- Closes the battery bay in the back of a hand-held instrument. Users change the cell without tools, and a pull on the door must not open it.
- Datum: middle of the recess's lower edge, on its seat; y up the recess, z outward.
- Recess: 33.2 mm wide, 50.5 mm long. The handle's skin lies at z 2.6 in the middle and 1.3 at the sides.
- Lower wall: a slot 10.6 mm wide and 2 mm deep, bounded outward at z 1.2.
- Upper end: a pocket at least 6.5 mm wide and 11 mm deep inward. Its far edge, at y 54.1, is a ledge from z −1.0 to 0.6. Outside the ledge is a fingernail notch 9 mm wide, to y 56.2.
- Cell: 30 × 42 mm, 22 g, centred at y 21.3, outer face at z −0.9. It needs 1.8 mm to swell in its middle, where a 14 mm square foam pad steadies it.
- 4 to 40 °C, wiped with 70% ethanol or dilute bleach.
- 10,000 a year.

A door without tools needs one end that hooks in and one that springs. Both are moulded on in PC-ABS, which flexes enough for a catch and bears the cleaning fluids.

The lower end has a rigid toe, 10 mm wide and 1.1 mm thick. The door swings in on it.

The catch must move about 0.6 mm to clear the ledge. A stub on the door's edge could not give that much, so it sits on a loop that runs 9 mm into the pocket and back, with legs about 1 mm thick. Its holding face is square to the pull, so only a nail on its tab frees it. The tab ends about 0.2 mm under the skin, so it does not snag. The loop narrows inward from 7 to 6 mm as draft.

The plate follows the handle's skin. A hollow 0.9 mm deep adds to the 0.9 mm already over the cell and gives the 1.8 mm for swelling. It leaves 1.7 mm of plastic in the middle.

CAD program (build123d, mm):

```python
"""Battery door, placed as in the handle: the brief's datum is at (0, 31, -23.4), its y runs along +Y, and outward is -Z."""

import math
from functools import cache
from build123d import *

def span(middle, width):
    return middle - width / 2, middle + width / 2


SIDES = (-1, 1)
SHUT_OFF = 3
HANDLE = [(-103, 10.5, -123, -110, -80.5, 0.57, 0.55), (-76, 12.5, -100.5, -83.5, -50.5, 0.58, 0.55), (-47, 14.6, -76.5, -55.5, -18.7, 0.6, 0.57),
          (-39, 15.1, -69.5, -47.5, -10.5, 0.62, 0.57), (-28, 15.6, -59, -36, -6.5, 0.7, 0.57), (-14, 16.1, -44, -21.5, -2.5, 0.88, 0.57),
          (0, 19.6, -29.5, -12, -0.3, 1, 0.7), (13, 22.9, -26.5, -8.5, 0, 1, 0.92), (30, 23.2, -26, -8.5, 0, 1, 0.92),
          (60, 23.2, -26, -8.5, 0, 1, 0.92), (81, 23.2, -26, -8.5, 0, 1, 0.92)]
TOP_U, TOP_END = 93.5, [(0.5, 0.99, 0.99), (0.76, 0.9, 0.92), (0.92, 0.62, 0.7), (1, 0.2, 0.22)]  # shares of length, width and height
BAY_U = (31, 73.6, 81.5)
BAY_RIM = -13.3
DOOR_W = -23.4
DOOR_HALF = 16.5
CELL, CELL_U = (30, 42, 8), sum(BAY_U[:2]) / 2  # room to swell: 0.9 at its edges, 1.8 in the middle
DOOR_HOLLOW = 0.9
TOE, CATCH_WIDTH, CATCH_U, CATCH_W = (10, 1.5, 1.1), 7, 85, -22.4  # the door's toe, and the ledge for its catch


def block(x, y, z):
    return Solid.make_box(x[1] - x[0], y[1] - y[0], z[1] - z[0], Plane((x[0], y[0], z[0])))


def rib(x, y, tip, root, draft=0.6):
    """A rib or pocket along z, x by y at its tip and wider toward its root."""
    grow = abs(root - tip) * math.tan(math.radians(draft))
    return Solid.make_loft([Wire.make_polygon([(x[0] - g, y[0] - g, z), (x[1] + g, y[0] - g, z), (x[1] + g, y[1] + g, z), (x[0] - g, y[1] + g, z)])
                            for z, g in ((tip, 0), (root, grow))], ruled=True)


def quarter(half, base, tip, full, lean=0):
    """Control points of a curve from (half, base) to (0, tip); full: 0.55 is an ellipse, 1 nearly square."""
    rise = full * (tip - base)
    waist = half - math.copysign(lean * rise, half)
    return [(half, base), (waist, base + rise), (full * waist, tip), (0, tip)]


def handle_spans(inset=0):
    """The rows in threes: each three steer one stretch of a fair curve."""
    rows = []
    for before, (u, half, back, seam, face, *full), after in zip([HANDLE[0], *HANDLE], HANDLE, [*HANDLE[1:], HANDLE[-1]]):
        side, under, over = (inset * math.hypot(1, (after[i] - before[i]) / (after[0] - before[0])) for i in (1, 2, 4))
        rows.append((u, half - side, back + under, seam, face - over, *full))
    u, half, back, seam, face, *full = rows[-1]
    rows += [(u + a * (TOP_U - inset - u), b * half, seam + c * (back - seam), seam, seam + c * (face - seam), *full) for a, b, c in TOP_END]
    joints = [rows[0], *([(p + q) / 2 for p, q in zip(a, b)] for a, b in zip(rows[1:-2], rows[2:-1])), rows[-1]]
    return list(zip(joints, rows[1:-1], joints[1:]))


@cache
def handle_body(side, inset=0):
    """The handle before (1) or behind (-1) its seam; with an inset, the room inside, which reaches past the seam."""
    def section(row, s):
        u, half, back, seam, face, full_front, full_back = row
        tip, full = (face, full_front) if side > 0 else (back, full_back)
        return [(x, u, w) for x, w in quarter(s * half, seam - side * inset / 3, tip, full, 0.035)]

    spans = handle_spans(inset)
    skin = [Face.make_bezier_surface([section(row, s) for row in rows]) for rows in spans for s in SIDES]
    seam = [Face.make_bezier_surface([[section(row, s)[0] for s in SIDES] for row in rows]) for rows in spans]
    ends = [Face(Wire([*(Edge.make_bezier(*section(row, s)) for s in SIDES), Edge.make_line(*(section(row, s)[0] for s in SIDES))])) for row in (spans[0][0], spans[-1][-1])]
    return Solid(Shell(skin + seam + ends))


def loop_flanks():
    """The width of the door's sprung loop, which narrows toward its bend."""
    return rib(span(0, CATCH_WIDTH), span(CATCH_U, 14), DOOR_W, BAY_RIM, -SHUT_OFF) + block(span(0, CATCH_WIDTH), span(CATCH_U, 14), (-30, DOOR_W))


low, end, top = BAY_U[0] + 0.25, BAY_U[2] - 0.25, BAY_RIM - 1
with BuildPart() as catch:
    with BuildSketch(Plane.YZ) as loop:
        tab, hold = CATCH_U - 0.25, CATCH_W + 0.1
        Polygon((end - 1.1, DOOR_W), (end, DOOR_W), (end + 0.15, top - 1.1), (end + 1.3, top - 1.1), (tab - 1.1, hold + 0.8), (tab - 1.05, hold - 3.4), (tab - 0.05, hold - 3.4),
                (tab, hold), (CATCH_U + 0.7, hold), (CATCH_U + 0.7, hold + 0.4), (tab - 0.3, hold + 2.3), (end + 2.3, top), (end - 0.9, top), align=None)
        fillet(loop.vertices().group_by(Axis.Y)[-2], 0.5)
        fillet(loop.vertices().group_by(Axis.Y)[-1], 1.4)
    extrude(amount=CATCH_WIDTH, both=True)
    add(loop_flanks(), mode=Mode.INTERSECT)
with BuildPart() as door:
    add(handle_body(-1))
    add(block(span(0, 2 * DOOR_HALF - 0.2), (low, end), (-30, DOOR_W)), mode=Mode.INTERSECT)
    add(rib(span(0, 22), span(CELL_U, CELL[1] - 4), DOOR_W - DOOR_HOLLOW, DOOR_W + 1, 30), mode=Mode.SUBTRACT)
    add([block(span(0, TOE[0]), (low - TOE[1], low), (DOOR_W - TOE[2], DOOR_W)), catch.part])

result = door.part
```
